This is the lower shell of a toy's hand-held infrared remote. It holds the cells, the key board and the lamp.

- Datum: the seam plane and the centre line; zero is 45.5 mm ahead of the tail. Forward and up are positive.
- Top shell: the same rim, about 92 x 56 mm plus grips, a strap eye and a stub aerial at the nose. Its 5.2 mm bosses are at (±21.6, 14) and (±20.8, -13), 1 mm below the seam, for 2.6 x 8 screws.
- Two AA cells, 14.5 x 50.5 mm, side by side and head to tail, with 4 mm springs and 0.4 mm contact plates. A reversed cell must not touch.
- Door: 1.4 mm thick, 33 mm wide, a 10 mm tongue toward the tail, a captive 2.6 x 10 screw at 26.5 mm.
- Board: underside 6.8 mm up, holes at (±14, 34.3) for 2.2 x 6.5 screws. Keys press on it from above.
- Lamp: 5 mm, on the centre line in the seam, looking forward from 40 mm.
- At most 16 mm below the seam.
- 100,000 a year, dropped often.

The cells set the depth. With a 14.5 mm cell, 0.2 mm of play and a 1.4 mm door, the bay is 16.1 mm deep, more than the 13 mm below the seam. Its floor therefore rises 3.1 mm into the upper half, under the board.

That suits the keys. Three ribs on the bay's floor carry the board where fingers press, and two posts take its screws near the nose. Without the ribs the board would bend over the bay.

Inside the bay two ribs flank each plus contact and stand 0.7 mm ahead of it: a cell's pip reaches between them, a flat end doesn't. Slots in the floor take the contacts' tabs. The door's tongue hooks in at the tail, and a long boss takes its screw.

Half of a 5.04 mm seat holds the lamp. A rib ahead of its flange keeps it from sliding out, and glue keeps it from being pushed in. Four wells take the top's bosses and hide the screw heads.

ABS survives drops and holds screws. It is moulded with 1.6 mm walls, 1.2 mm round bay and wells: these two from outside, the rest from within.

CAD program (CadQuery, mm):

```python
"""Handset bottom. z = 0 is its underside, 13 mm below the seam; x and y are measured from the brief's zero, y toward the nose."""

import math
import cadquery as cq

WALL = 1.6  # shells
THIN = 1.2  # ribs, and the walls of bay and wells
DRAFT, SLIGHT = 1.5, 0.7  # on walls; on ribs, bosses and bores
PLAY = 0.2  # running fits between mouldings
PILOT_D, CLEAR_D, BOSS_D, WELL_D = 2.0, 2.9, 5.2, 5.4
SMALL_PILOT = 1.7
SMALL_BOSS = 4.4
SEAT = 1.6  # plastic under a screw's head
SPIGOT = 1.0  # a boss enters its well by so much, and locates the halves
LAND = 2.7  # the undrafted part of a hole
FAR = 70  # beyond any wall


def both(half):
    """A symmetric outline from its right half."""
    return half + [(-u, *rest) for u, *rest in reversed(half) if u]


def flip(points, side=-1):
    return [(side * u, *rest) for u, *rest in points]


def twin(points):
    return points + flip(points)


def rect(u0, u1, v0, v1, r=0):
    return [(u0, v0, r), (u1, v0, r), (u1, v1, r), (u0, v1, r)]


def neighbours(points):
    flat = [cq.Vector(*p[:2]) for p in points]
    return list(zip(flat[-1:] + flat[:-1], flat, flat[1:] + flat[:1]))


def shrunk(points, by):
    """The outline moved inward."""
    hand = math.copysign(1, sum(p.cross(q).z for _, p, q in neighbours(points)))
    out = []
    for (o, p, q), corner in zip(neighbours(points), points):
        a, b, r = (p - o).normalized(), (q - p).normalized(), corner[2] if len(corner) > 2 else 0
        moved = p + cq.Vector(0, 0, hand).cross(a + b) * (by / (1 + a.dot(b)))
        out.append((moved.x, moved.y, r and max(r - by * math.copysign(1, a.cross(b).z * hand), min(r, 0.3))))
    return out


def corners(points):
    """Start, corner, end and conic weight of each rounded corner; radii that don't fit their sides shrink."""
    near = neighbours(points)
    half = [(p - o).getAngle(q - p) / 2 for o, p, q in near]
    back = [(c[2] if len(c) > 2 else 0) * math.tan(t) for c, t in zip(points, half)]
    fits = [min(1, 0.94 * (q - p).Length / (s + t or 1e-9)) for (_, p, q), s, t in zip(near, back, back[1:] + back[:1])]
    back = [s * min(fits[k], fits[k - 1]) for k, s in enumerate(back)]
    return [(p + (o - p).normalized() * s, p, p + (q - p).normalized() * s, math.cos(t)) for (o, p, q), s, t in zip(near, back, half)]


def outline(points, plane="XY", origin=(0, 0, 0)):
    """The closed wire of an outline, on a workplane."""
    rounds = corners(points)
    start = rounds[0][0]
    wire = cq.Workplane(plane, origin=origin).moveTo(start.x, start.y)
    for (a, p, b, w), following in zip(rounds, rounds[1:] + rounds[:1]):
        if (b - a).Length > 1e-6:
            wire = wire.threePointArc(((a + b) * 0.5 + p * w) * (1 / (1 + w)), b)
        wire = wire.lineTo(following[0].x, following[0].y)
    return wire.close()


def taper(depth, draft=DRAFT):
    return abs(depth) * math.tan(math.radians(draft))


def pad(points, z0, z1, draft=DRAFT, bevel=0):
    """An outline extruded from z0 to z1 with draft; its far edge bevelled."""
    if not draft:
        return outline(points, origin=(0, 0, z0)).extrude(z1 - z0).val()
    z = z1 - math.copysign(bevel, z1 - z0)
    inward = taper(z - z0, draft)
    levels = [(z0, points), (z, shrunk(points, inward))]
    if bevel:
        levels.append((z1, shrunk(points, inward + bevel)))
    return cq.Solid.makeLoft([outline(p, origin=(0, 0, h)).val() for h, p in levels], True)


def post(at, d, z0, z1, draft=SLIGHT):
    """A round boss, of diameter d at z0."""
    way = cq.Vector(0, 0, math.copysign(1, z1 - z0))
    return cq.Solid.makeCone(d / 2, d / 2 - taper(z1 - z0, draft), abs(z1 - z0), cq.Vector(*at, z0), way)


def turned(profile, plane="XY", origin=(0, 0, 0)):
    """A profile of (radius, along, corner radius) revolved about the workplane's y axis."""
    return outline(profile, plane, origin).revolve(360, (0, 0, 0), (0, 1, 0)).val()


def pilot(at, z0, z1, d=PILOT_D):
    """A hole for a tapping screw, with a lead-in. It is plain for the length LAND, and drafted before and beyond."""
    deep, r, way = abs(z1 - z0), d / 2, math.copysign(1, z1 - z0)
    start = 2.5
    mouth, end = r + taper(start - 0.3, 0.6), start + LAND
    profile = [(0, -0.05), (mouth + 0.35, -0.05), (mouth, 0.3), (r, start), (r, end), (r - taper(deep - end, 0.6), deep), (0, deep)]
    return turned([(radius, way * along) for radius, along in profile], "XZ", (*at, z0))


CELL_L = 50.3
CELL_PITCH = 15
PLATE_T = 0.4
TAB_W = 3
SLOT_T = 0.6
CELL_SPRING_L = 4
BAY_L = CELL_L + CELL_SPRING_L + 2 * PLATE_T
BAY_V = -6.5  # the middle of the bay
BAY_BACK, BAY_FRONT = BAY_V - BAY_L / 2, BAY_V + BAY_L / 2
DOOR_T, BAY_DEEP = 1.4, 16.1
DOOR_SCREW_V, DOOR_SINK, CUP_D, TONGUE_W = BAY_FRONT + 5.5, 2.3, 7.6, 10
DOOR_SCREW_L = 10
DOOR_BOSS_L = DOOR_SINK + DOOR_SCREW_L + 1.8
POLE_RIB_U, POLE_RIB_W, POLE_RIB_H, POLE_RIB_PROUD = 3.3, 1, 9.3, 0.7  # two ribs flank each plus contact: a cell's pip reaches it between them, a flat end doesn't
DOOR = both([(CELL_PITCH + 1.5, BAY_BACK - 1.9, 1), (CELL_PITCH + 1.5, BAY_FRONT + 1.5, 1), (4.8, BAY_FRONT + 1.5, 0.5), (4.4, DOOR_SCREW_V + 4.3, 2)])


def bay_room(grow=0.0):
    return pad(shrunk(rect(-CELL_PITCH, CELL_PITCH, BAY_BACK, BAY_FRONT, 0.4), -grow), BAY_DEEP + grow, -5, -SLIGHT)


def bay_ledge(grow=0.0):
    cup = cq.Workplane(origin=(0, DOOR_SCREW_V, 0)).circle(CUP_D / 2 + 0.25 + grow).extrude(DOOR_T + DOOR_SINK + grow)
    return pad(shrunk(DOOR, -grow), DOOR_T + grow, -5, 0).fuse(cup.val())


def tongue_slot(reach, grow=0.0):
    return pad(rect(-TONGUE_W / 2 - PLAY - grow, TONGUE_W / 2 + PLAY + grow, BAY_BACK - reach, BAY_BACK + 1), 3.1 + grow, -5, 0)


def bay_walls():
    ledge = bay_ledge(THIN).cut(tongue_slot(6, 0.1))
    return [bay_room(THIN), ledge, post((0, DOOR_SCREW_V), BOSS_D, DOOR_BOSS_L, 0, -SLIGHT)]


def bay_cuts():
    left, right = -CELL_PITCH / 2, CELL_PITCH / 2
    divider = pad(rect(-1.2, 1.2, BAY_V - 18, BAY_V + 18), BAY_DEEP + 0.5, BAY_DEEP - 3, 12)
    # the bridge, and the two terminals, which lie at the tongue's end
    slots = [pad(rect(a - TAB_W / 2 - 0.1, a + TAB_W / 2 + 0.1, BAY_V + end * BAY_L / 2, BAY_V + end * (BAY_L / 2 - SLOT_T)), BAY_DEEP + THIN + 0.3, BAY_DEEP - 0.1, 0)
             for a, end in ((0, 1), (left, -1), (right, -1))]
    ribs = [pad(rect(a + side * POLE_RIB_U, a + side * (POLE_RIB_U + POLE_RIB_W), BAY_V + end * (BAY_L / 2 + 0.5), BAY_V + end * (BAY_L / 2 - PLATE_T - POLE_RIB_PROUD)), BAY_DEEP + 0.5, BAY_DEEP - POLE_RIB_H, SLIGHT)
            for a, end in ((left, 1), (right, -1)) for side in (1, -1)]
    screw = pilot((0, DOOR_SCREW_V), DOOR_T + DOOR_SINK, DOOR_SINK + DOOR_SCREW_L + 0.6)
    return [bay_room().cut(divider, *ribs), bay_ledge(), tongue_slot(1.9), screw, *slots]


HAND_SEAM = 13
HANDSET = both([(14.5, -45.5, 4), (22, -35, 12), (27, -12, 70), (28, 16, 50), (24.5, 39.5, 9), (9, 46, 30)])
HAND_BOARD_Z = 19.8
HAND_BOARD_SCREWS = twin([(14, 34.3)])
HAND_SCREWS = twin([(21.6, 14), (20.8, -13)])
AERIAL_X, EMITTER_Y = -17, 40


def rib(u0, u1, v, width=THIN):
    return pad(rect(u0, u1, v - width / 2, v + width / 2), HAND_SEAM + 2, HAND_SEAM - FAR, -SLIGHT)


def pegs(places, d):
    return [post(p, d, HAND_SEAM + 2, HAND_SEAM - FAR, -SLIGHT) for p in places]


def wells(places):
    """Socket for the boss, clearance hole and counterbore."""
    seat, clear, sunk = BOSS_D / 2 + 0.03, CLEAR_D / 2, WELL_D / 2
    profile = [(0, 2), (seat + 0.25, 2), (seat, 0), (clear, 0), (clear, -SEAT), (sunk, -SEAT), (sunk + taper(FAR, SLIGHT), -FAR), (0, -FAR)]
    return [turned(profile, "XZ", (*p, HAND_SEAM - SPIGOT)) for p in places]


def aerial_half(profile, above=0.0):
    """A turned part of the aerial, up to the seam."""
    return turned(profile, origin=(AERIAL_X, 0, HAND_SEAM)).intersect(pad(rect(-40, 0, 20, 80), HAND_SEAM + above, HAND_SEAM - 20, 0))


def handset_form(inset=0.0):
    """The outer form; inset moves all of it inward, and then it starts above the seam, to hollow the first."""
    body = pad(shrunk(HANDSET, inset), HAND_SEAM + 0.3 * inset, inset, 3, bevel=2.4 - 0.6 * inset)
    aerial = aerial_half([(0, 37), (6 - inset, 38), (5.6 - inset, 46.2 - inset, 1), (1.2, 46.8 - inset), (0, 46.8 - inset)], 0.3 * inset)
    return body.fuse(aerial)


def handset_trim():
    """Aerial, strap eye and ribbed grips."""
    aerial = aerial_half([(0, 46), (4.5, 46), (4.4, 48.5), (3.7, 50), (3.1, 60, 1.5), (0, 60.4)])
    flute = turned([(0, 0), (0.4, 0, 0.32), (0.4, 7, 0.32), (0, 7)], origin=(AERIAL_X, 50.5, HAND_SEAM - 3.5))
    aerial = aerial.cut(*[flute.rotate((AERIAL_X, 0, HAND_SEAM), (AERIAL_X, 1, HAND_SEAM), angle) for angle in (-38, 0, 38)])
    eye = pad([(8.5, 44, 0.3), (8.5, 50, 1.5), (20, 49.5, 2), (23.6, 43, 2), (23.6, 37, 0.3)], HAND_SEAM, HAND_SEAM - 4.5, bevel=0.5)
    eye = eye.cut(pad([(10.8, 47.8, 0.5), (19, 47.3, 0.8), (20.8, 43.3, 0.3), (10.8, 46.3, 0.3)], HAND_SEAM + 1, HAND_SEAM - 6, -1))
    edge = [(22.6, -35.5), (24.6, -28), (26.3, -21), (27.6, -14), (28.6, -7), (29.2, 0), (29.5, 7), (29.6, 19.5), (28.6, 24), (27.4, 32)]
    grips = [pad(flip([(a[0] - 3, a[1] + 0.5, 0.3), (a[0], a[1] + 0.5, 0.9), (b[0], b[1] - 0.5, 0.9), (b[0] - 3, b[1] - 0.5, 0.3)], side), HAND_SEAM, HAND_SEAM - 7.5, 4, bevel=0.5)
             for k, (a, b) in enumerate(zip(edge, edge[1:])) if k != 7 for side in (1, -1)]
    return [aerial, eye, *grips]


def make_handset_bottom():
    floor = BAY_DEEP + THIN
    ties = [rib(u - 5.8, u + 5.8, v, width=5) for u, v in HAND_SCREWS]
    emitter_rib = rib(-5, 5, EMITTER_Y + 1.7)  # the lamp's flange rests on it
    emitter_seat = cq.Solid.makeCylinder(5.04 / 2, 82 - EMITTER_Y, cq.Vector(0, EMITTER_Y - 2, HAND_SEAM), cq.Vector(0, 1, 0))
    hollow = handset_form(WALL).cut(
        *pegs(HAND_SCREWS, WELL_D + 2 * THIN), *ties, emitter_rib, *bay_walls(), *pegs(HAND_BOARD_SCREWS, SMALL_BOSS + 0.2)
    )
    part = handset_form().fuse(*handset_trim()).cut(hollow)
    part = part.fuse(bay_room(THIN).intersect(pad(rect(-30, 30, -50, 50), HAND_SEAM + 9, HAND_SEAM, 0)))
    part = part.fuse(post((0, DOOR_SCREW_V), BOSS_D, HAND_SEAM - 0.5, DOOR_BOSS_L))
    part = part.fuse(
        *[post(p, SMALL_BOSS + 0.1, HAND_SEAM - 0.5, HAND_BOARD_Z) for p in HAND_BOARD_SCREWS],
        *[pad(rect(-11, 11, v - 0.6, v + 0.6), floor, HAND_BOARD_Z) for v in (-27, -11, 12)],
    )
    part = part.cut(
        *wells(HAND_SCREWS), *bay_cuts(), emitter_seat, *[pilot(p, HAND_BOARD_Z, HAND_SEAM - 6, SMALL_PILOT) for p in HAND_BOARD_SCREWS]
    )
    return cq.Workplane(obj=part)


result = make_handset_bottom()
```
